A round badge marks the back of a pool cleaner and must stay on for life without glue. It sits in a recess 23.2 mm across and 1.2 mm deep; measured from the recess's floor, the wall behind is 3.1 mm thick, with a central slot 6.1 mm wide and 3.9 mm high, and at least 10 mm of free room beyond. Fingernails, brushes and pool walls will catch at it in chlorinated water and sun, and the line fits 60,000 a year by hand.

Pushing it home must be the whole assembly step, so the badge carries its own snap and is moulded in PP, which bends without cracking and resists chlorine. Plain PP turns brittle in the sun, so it must be a UV-stabilised grade. The disc is 23 mm across, 0.1 mm clear of the recess all round. Its rim is 1.3 mm thick, almost flush with the recess's edge, so there is little to pry at; from there it domes to 2.8 mm in the middle.

Two prongs, 0.9 mm thick and 3.6 mm wide, go through the slot. Their barbs catch 3.3 mm behind the disc, leaving about 0.2 mm of play on the 3.1 mm wall, and overlap the slot's ends by 0.4 mm each. Fitting strains them by about 1.5 × 0.9 × 0.4 / 3.3² = 5%, which PP takes for a single push. Tapered tips lead them in.

The model, in CadQuery:

```python
"""Badge."""

import math
import cadquery as cq

BADGE_D, BADGE_PRONG_W = 23, 3.6
BADGE_PRONG = [(2.1, 0.5), (3, 0.5), (3, -3.3), (3.45, -3.3), (3.45, -3.8), (2.7, -5.2), (2.1, -5.2)]

# the domed top is level at the centre and falls from 2.8 to 1.3 at the rim
dome_r = ((BADGE_D / 2) ** 2 + 1.5**2) / (2 * 1.5)
half_angle = math.asin(BADGE_D / 2 / dome_r) / 2
dome_mid = (dome_r * math.sin(half_angle), 2.8 - dome_r * (1 - math.cos(half_angle)))

prongs = (
    cq.Workplane("XZ")
    .polyline(BADGE_PRONG)
    .close()
    .extrude(BADGE_PRONG_W / 2, both=True)
    .mirror("YZ", union=True)
)

badge = (
    cq.Workplane("XZ")
    .moveTo(0, 2.8)
    .lineTo(0, 0)
    .lineTo(BADGE_D / 2, 0)
    .lineTo(BADGE_D / 2, 1.3)
    .threePointArc(dome_mid, (0, 2.8))
    .close()
    .revolve(360, (0, 0), (0, 1))
    .union(prongs)
)

result = badge
```
